Crossbar for the front of a levelling plate. Two jack screws lift the plate through this bar, and a clamped tube passes over it.

Datum: the middle of the plate's top front edge. The plate is 285.8 mm wide and 12.7 mm thick.

- Jacks: M10, turning in bronze bushes 14 mm in diameter and 20 mm long, 11.9 mm back and 130.5 mm each side. Each pushes up with 1.0 kN at proof load.
- M6 threads in the plate: 7.4 mm back at 105 mm each side, and 11.9 mm back in the middle.
- Tube: 95.25 mm in diameter, axis 73 mm up, sinking to 62.1 mm when released. It shifts 18.5 mm one way and 22.2 mm the other, and must not touch.
- A cross slide, 12.7 mm high, ends 24.1 mm back. It must pass freely, but be caught if its end lifts by 0.5 mm.
- Clean-room air, wiped with isopropanol and water; nothing that flakes.
- 60 a year.

The bar has to be deep at its ends for the jacks and low in the middle for the tube. One profile does both, so it can be milled from 6061-T6 bar along one axis and then anodised black.

The bushes are pressed in from below against a shoulder 20 mm up. The jacks push them onto that shoulder, so the load never relies on the press fit.

The middle is notched 111.2 mm wide, down to 11.1 mm. A released tube stays 3.4 mm above that floor and, at full shift, about 0.8 mm from the notch's corner. The middle screw is countersunk to keep the floor clear. The outer screws seat 28 mm up, so a 40 mm screw has 12 mm of thread in the plate.

The foot is 23.8 mm deep, 0.3 mm short of the slide. Above it, on both sides of the notch, a 3.2 mm lip reaches 2.9 mm over the slide's end, with 0.3 mm of clearance, and catches it if it lifts.

The part in CadQuery (millimetres):

```python
"""Front yoke. x = 0 is the front face."""

import cadquery as cq

PLATE = 12.7  # thickness of the levelling plate, and height of the slide
M5 = 5
M6 = 6
M8 = 8
M10 = 10
CLEAR = {M5: 5.5, M6: 6.6, M8: 9, M10: 10.5}
CBORE = {M5: 10, M6: 11, M8: 14}
CSK = {M6: 13.5, M8: 18}  # countersinks
TABLE_L, TABLE_W = 412.8, 285.8
BAR_W, LIP, LIP_R = 27, 3.2, 4
BAR_X = TABLE_L / 2 - (BAR_W - LIP) / 2  # middle of the bar's foot, from the plate's middle
BAR_GAP = 0.3
YOKE_LIP_Z = PLATE + BAR_GAP
YOKE_H, YOKE_FLAT_Y, YOKE_RELIEF_Y, YOKE_RELIEF_Z = 50.8, 117.5, 100, 15.9
NOTCH_Y, NOTCH_TOP, NOTCH_Z = 55.6, 27, 11.1
YOKE_SCREW_X, YOKE_SCREW_Y, YOKE_SEAT_Z = 199, 105, 28
JACK_Y = 130.5
BUSH_D = 14
BUSH_L = 20


def both(x, y):
    """A pair of places either side of the middle plane."""
    return [(x, -y), (x, y)]


def mirrored(half):
    """A whole outline from its right half."""
    return half + [(-u, v) for u, v in reversed(half)]


YOKE_SECTION = mirrored([(TABLE_W / 2, 0), (TABLE_W / 2, YOKE_H), (YOKE_FLAT_Y, YOKE_H), (NOTCH_Y, NOTCH_TOP), (NOTCH_Y, NOTCH_Z)])


def lip_path(lip_z, relief_y, relief_z):
    """The underside of a bar's lip, as (y, z); it opens at 45 degrees toward both ends."""
    return mirrored([(TABLE_W / 2 + 5, relief_z), (relief_y, relief_z), (relief_y - relief_z + lip_z, lip_z)])


def lip_room(lip_z, relief_y, relief_z):
    path = lip_path(lip_z, relief_y, relief_z)
    return (
        cq.Workplane("YZ", origin=(-BAR_W, 0, 0))
        .polyline([(path[0][0], 0), *path, (path[-1][0], 0)])
        .close()
        .extrude(LIP)
        .edges("|X")
        .filter(lambda e: abs(abs(e.Center().y) - relief_y) < 0.01)
        .fillet(LIP_R)
    )


underside = cq.Plane(origin=(0, 0, 0), xDir=(1, 0, 0), normal=(0, 0, -1))

yoke = (
    cq.Workplane("YZ")
    .polyline(YOKE_SECTION)
    .close()
    .extrude(-BAR_W)
    .cut(lip_room(YOKE_LIP_Z, YOKE_RELIEF_Y, YOKE_RELIEF_Z))
)
yoke = (
    yoke.copyWorkplane(cq.Workplane(underside))
    .pushPoints(both(BAR_X - TABLE_L / 2, JACK_Y))
    .cboreHole(CLEAR[M10], BUSH_D, BUSH_L)
)
yoke = (
    yoke.copyWorkplane(cq.Workplane("XY", origin=(0, 0, YOKE_H)))
    .pushPoints(both(YOKE_SCREW_X - TABLE_L / 2, YOKE_SCREW_Y))
    .cboreHole(CLEAR[M6], CBORE[M6], YOKE_H - YOKE_SEAT_Z)
)
yoke = (
    yoke.copyWorkplane(cq.Workplane("XY", origin=(0, 0, NOTCH_Z)))
    .pushPoints([(BAR_X - TABLE_L / 2, 0)])
    .cskHole(CLEAR[M6], CSK[M6], 90)
)

result = yoke
```
